A strain-wave reducer in a robot's wrist needs its back closed, so that grease can't reach the motor behind it, and its input shaft needs a rear bearing. Take the reducer's mounting face as zero. Behind it the wrist casting has a round recess, 120 mm wide and 5 mm deep, and the reducer is screwed down over it. Within 108 mm diameter the reducer's face is a flexing diaphragm that nothing may touch. Outside that it is rigid, with an O-ring of 112 mm inside diameter. The bearing, 15 × 28 × 7 mm, lies from 4 to 11 mm inside the reducer and pushes back with up to 288 N. Behind its outer ring 1.5 mm is wanted for a shim that sets the end play. We build 150 robots a year, with one each.

The reducer itself can clamp this piece in the recess, so it needs no screws. It is a solid disc of 6061-T6, 119.9 mm across and 5 mm thick, with no hole through it for grease to pass.

Only the rim outside 108 mm touches the reducer, and the O-ring seals on that rim. Inside it the face is turned back by 1.5 mm, so the diaphragm can flex freely.

A 40 mm hub rises 11 mm into the reducer and holds the bearing in a 28 mm seat. The seat goes 1.5 mm deeper than the bearing, for the shim, and a 22 mm hole leaves a ledge that takes the thrust. Rim and seat are turned in one chucking, so the seat runs true to the rim. The rim has 0.1 mm of play in the recess, which lets the shaft's rear end sit about 0.05 mm off the wrist's axis.

CAD program (build123d, mm):

```python
"""Tail cover."""

from typing import NamedTuple
from build123d import *

WIDE_FIT = 0.1
BREAK = 0.5  # chamfer on turned and dressed edges
WAYS = {"+X": (1, 0, 0), "-X": (-1, 0, 0), "+Y": (0, 1, 0), "-Y": (0, -1, 0), "+Z": (0, 0, 1), "-Z": (0, 0, -1)}


class Seat(NamedTuple):
    """A round recess from mouth to floor, open along way. fit: finished to H7, with a lead-in."""
    d: float
    way: str
    mouth: float
    floor: float
    at: tuple = (0, 0)
    fit: bool = True


class Round(NamedTuple):
    """A turned piece along Z from start: (diameter, up to which z) outside and inside; a bore of 0 is solid."""
    start: float
    outside: list
    inside: list


WAVE = {40: (170, 30, 140, 53, 156, 122), 32: (142, 26, 116, 44, 130, 100), 25: (110, 22, 89, 34, 100, 77)}
WAVE_BRIM_D = {40: 134, 32: 108, 25: 84}
TAIL_BEARING = (15, 28, 7)
SHIM_ROOM = 1.5
FORK_GAP = {-1: 91, 1: 81}
TRUNNION_ROOT = 70
TRUNNION_SPIGOT = 34
WRIST_HALF = {side: gap - 3 for side, gap in FORK_GAP.items()}
WRIST_FRONT = 158
MOTOR_6_FACE = 144
R5_SEAT = WAVE[32][3] - WRIST_HALF[-1]
WRIST_SEATS = [Seat(WAVE[32][0], "-Y", -WRIST_HALF[-1], R5_SEAT), Seat(68, "+Y", WRIST_HALF[1], TRUNNION_ROOT, fit=False), Seat(TRUNNION_SPIGOT, "+Y", TRUNNION_ROOT, 50),
               Seat(WAVE[25][0], "+X", WRIST_FRONT, MOTOR_6_FACE), Seat(120, "-Y", R5_SEAT, R5_SEAT + 5)]
TAIL_END = 11
TAIL_START = TAIL_END - TAIL_BEARING[2]
TAIL_HUB_D, RELIEF = 40, 1.5
TAIL_COVER = Round(R5_SEAT - WRIST_SEATS[4].floor, [(WRIST_SEATS[4].d - WIDE_FIT, 0), (TAIL_HUB_D, TAIL_END)], [(0, 0), (22, TAIL_START - SHIM_ROOM), (TAIL_BEARING[1], TAIL_END)])


def point(axis, level, at=(0, 0)):
    """The point at level along axis; at gives its other two coordinates, in the order X, Y, Z."""
    return Vector({"X": (level, *at), "Y": (at[0], level, at[1]), "Z": (*at, level)}[axis])


def face_at(way, level, at=(0, 0)):
    return Plane(point(way[1], level, at), x_dir=(0, 1, 0) if way[1] == "X" else (1, 0, 0), z_dir=WAYS[way])


def turned(profile, axis="Z", at=(0, 0), mode=Mode.ADD):
    """Revolves the polygon of (radius, level) about axis; a third number rounds that corner."""
    plane = face_at("+" + axis, 0, at)
    with BuildSketch(Plane(plane.origin, x_dir=plane.x_dir, z_dir=-plane.y_dir)) as section_:
        Polygon(*(corner_[:2] for corner_ in profile), align=None)
        for r, level, round_ in (corner_ for corner_ in profile if len(corner_) == 3):
            fillet(section_.vertices().sort_by_distance((r, level))[0], round_)
    return revolve(section_.sketch, Axis(plane.origin, plane.z_dir), mode=mode)


def sleeve(bore, d, start, end, axis="Z", at=(0, 0), mode=Mode.ADD):
    return turned([(bore / 2, start), (d / 2, start), (d / 2, end), (bore / 2, end)], axis, at, mode)


def steps(piece, side):
    """One side of a turned piece as (radius, z), rising in z, with its edges broken. side: 1 outside, -1 inside."""
    rows = piece.outside if side > 0 else piece.inside
    line, z = [], piece.start
    for k, (d, end) in enumerate(rows):
        for level, inward, neighbour in ((z, 1, k - 1), (end, -1, k + 1)):
            exposed = d > 0 and (not 0 <= neighbour < len(rows) or side * (d - rows[neighbour][0]) > 2 * BREAK)
            line += [(d / 2 - side * BREAK, level), (d / 2, level + inward * BREAK)][::inward] if exposed else [(d / 2, level)]
        z = end
    return line


def turn(piece):
    return turned(steps(piece, 1) + steps(piece, -1)[::-1])


with BuildPart() as cover:
    turn(TAIL_COVER)
    sleeve(TAIL_HUB_D, WAVE_BRIM_D[32], -RELIEF, 0, mode=Mode.SUBTRACT)

result = cover.part
```
